On a litter-collecting boat, a sloping belt carries wet bottles and bags up between two rails. This part keeps them from falling off the port side.

Lengths are measured down the slope from the head shaft, heights from the rail's top face.
- The rail is 20 mm wide, with an M5 nut slot along the middle of its top. The belt's edge runs 3 mm inside the rail's inner face; its surface is 19 mm up, with cleats 20 mm higher.
- From 450 mm down to the foot at 1,020, litter arrives loose: contain it at least 50 mm above the belt. Nearer the head, cleat height is enough.
- At the foot, litter slides in along a plate level with the rail's outer face. Nothing may catch on the way.
- Sideways load 34 N, from 20 kg of litter at 10 degrees of heel.
- Salt water; 20 a year.

A long, light fence with a foot on the rail is an angle folded from sheet: 1.9 mm 5052, laser cut. The upright stands flush with the rail's inner face, which keeps the 3 mm gap to the belt.

It is 80 high where litter is loose, 61 over the belt. Between 450 and 390 from the head it drops to 39, level with the cleats. If all 34 N press on the top edge between two screws, 240 apart, the bend sees 34 × 80 / 144 mm³ = 19 MPa.

At the foot the upright turns outward by 30 degrees, so bags slide along a ramp. Left bare, its end would still catch them: the outer corner stops 0.7 mm short of the plate's face and the inner corner 2.3, and the cut edge between them faces the incoming litter. So once guard and plate are fitted, this gap is filled with polyurethane sealant, smoothed from the plate onto the ramp. To take either off, the sealant is cut, and laid afresh afterwards.

The flange is 19.5 wide, just inside the rail's outer face. Its five holes must lie over the slot, under 3 mm from the bend, where folding would distort them; they are drilled afterwards.

CAD program (OpenSCAD, mm):

```openscad
// Port belt guard, in the conveyor's frame.
//
// The origin is on the head shaft's axis, at the middle of the belt. x runs up the slope, so places down the slope are negative; y runs to starboard, z square to the belt. The rail's top face is at z = 30.

$fn = 96;
eps = 0.01;

THIN = 1.9;
BEND_R = 2.5;
CLEAR = 5.5;  // M5, ISO 273, medium
RAIL = 20;
RAIL_IN = 190;
RAIL_SLOTS = [-20, 0, 20];
RAIL_HALF = RAIL * len(RAIL_SLOTS) / 2;
GUARD_U = [-1020, 30];
GUARD_FALL = [-450, -390];
GUARD_LOW = 39;
GUARD_SCREWS = [-1000, -760, -520, -280, -40];
GUARD_HIGH = 80;  // where litter is loose it stands 61 over the belt, and its foot flares out toward the plate that litter slides in along
GUARD_LEAD = 30;

foot = GUARD_U[0];
head = GUARD_U[1];
pivot = THIN + BEND_R;
back = pivot * tan(90 / 2);
reach = (RAIL - THIN - 1) / sin(GUARD_LEAD);  // just short of the plate; sealant fills the gap once both are fitted
corner = 8;
lap = 1;  // runs back into the upright

function arc(r, angle) =
    let (n = ceil(angle * $fn / 360))
    [for (i = [0 : n]) let (a = angle * i / n) [r * sin(a), pivot - r * cos(a)]];

function reversed(points) = [for (i = [len(points) - 1 : -1 : 0]) points[i]];

// Section of a bend and the flat beyond it: the bend starts at x = 0 and folds toward +y.
module fold(angle, length) {
    outer = arc(pivot, angle);
    inner = arc(BEND_R, angle);
    along = length * [cos(angle), sin(angle)];
    polygon(concat(
        [[-lap, 0]],
        outer,
        [outer[len(outer) - 1] + along, inner[len(inner) - 1] + along],
        reversed(inner),
        [[-lap, THIN]]
    ));
}

module upright() {
    translate([0, -RAIL_IN, RAIL_HALF])
        rotate([90, 0, 0])
            linear_extrude(THIN)
                polygon([
                    [foot, back], [head, back],
                    [head, GUARD_LOW - 10], [head - 10, GUARD_LOW],
                    [GUARD_FALL[1], GUARD_LOW], [GUARD_FALL[0], GUARD_HIGH],
                    [foot, GUARD_HIGH]
                ]);
}

module flange() {
    difference() {
        translate([head, -RAIL_IN, RAIL_HALF + back])
            rotate([0, 90, 180])
                linear_extrude(head - foot - 6)
                    fold(90, RAIL - back - 0.5);
        for (u = GUARD_SCREWS)
            translate([u, -RAIL_IN - RAIL / 2, RAIL_HALF - eps])
                cylinder(d = CLEAR, h = THIN + 2 * eps);
    }
}

module lead() {
    translate([foot, -RAIL_IN, RAIL_HALF])
        rotate([0, 0, 180])
            difference() {
                translate([0, 0, back])
                    linear_extrude(GUARD_HIGH - back)
                        fold(GUARD_LEAD, reach);
                // top corner, cut square to the flared sheet
                translate([0, pivot, 0])
                    rotate([0, 0, GUARD_LEAD])
                        translate([0, THIN + eps - pivot, 0])
                            rotate([90, 0, 0])
                                linear_extrude(THIN + 2 * eps)
                                    polygon([
                                        [reach - corner - eps, GUARD_HIGH + eps],
                                        [reach + eps, GUARD_HIGH - corner - eps],
                                        [reach + eps, GUARD_HIGH + eps]
                                    ]);
            }
}

union() {
    upright();
    flange();
    lead();
}
```
